- One of four leaning legs between a drone's hub and its skids. Datum: the lower end; the leg leans 22° outward.
- Lower fitting: a socket of 16.3 mm bore around the first 26 mm. Its floor has a post 14.2 mm across and 12.5 mm high that goes inside the leg. An M3 bolt crosses at 7.5 mm.
- Upper fitting: a shoulder at 248 mm, with a 14.5 mm spigot reaching 22 mm down into the leg. An M3 bolt crosses at 236 mm.
- Both bolts run parallel to the skid, square to the lean.
- A level landing brings 112.5 N up through the foot and 10.9 N m at the upper end.
- Light, weatherproof, 200 a year.

Both fittings suit a 16 mm tube, so the choice is wall and alloy. Drawn 16 x 0.8 mm tube has a 14.4 mm bore: the spigot needs 14.6 mm, so I ream both ends 24 mm deep, which also gives the post more room. That leaves a 0.7 mm wall at the upper end, just where the moment is largest.

There the section modulus is 123 mm³. Bending gives 10,900 / 123 = 89 MPa, and with the push along the leg it is about 90 MPa. 7075-T6 yields near 500 MPa. The spare strength is for crooked landings, which the stated load doesn't cover.

The tube is sawn to 248 mm. Both 3.4 mm bolt holes are drilled in one jig, so they line up. They lie on the neutral axis of the lean, where they cost least. Black anodising finishes it.

CAD program (build123d, mm):

```python
"""Strut. Along Z from its lower end."""

from build123d import *

tube_bolt_hole = 3.4
leg_d = 16
leg_wall = 0.8
strut_length = 248
strut_seat = (14.6, 24)  # reamed in each end: diameter and depth
spigot_bolt = 12  # from the strut's upper end
socket_floor = 10.5
socket_bolt = 18
strut_holes = (socket_bolt - socket_floor, strut_length - spigot_bolt)

with BuildPart() as strut:
    with BuildSketch():
        Circle(leg_d / 2)
        Circle(leg_d / 2 - leg_wall, mode=Mode.SUBTRACT)
    extrude(amount=strut_length)
    with Locations(Plane.XY.offset(strut_length), Plane.YX):
        Hole(strut_seat[0] / 2, strut_seat[1])
    with Locations(Plane.XZ), Locations(*[(0, z) for z in strut_holes]):
        Hole(tube_bolt_hole / 2)

result = strut.part
```
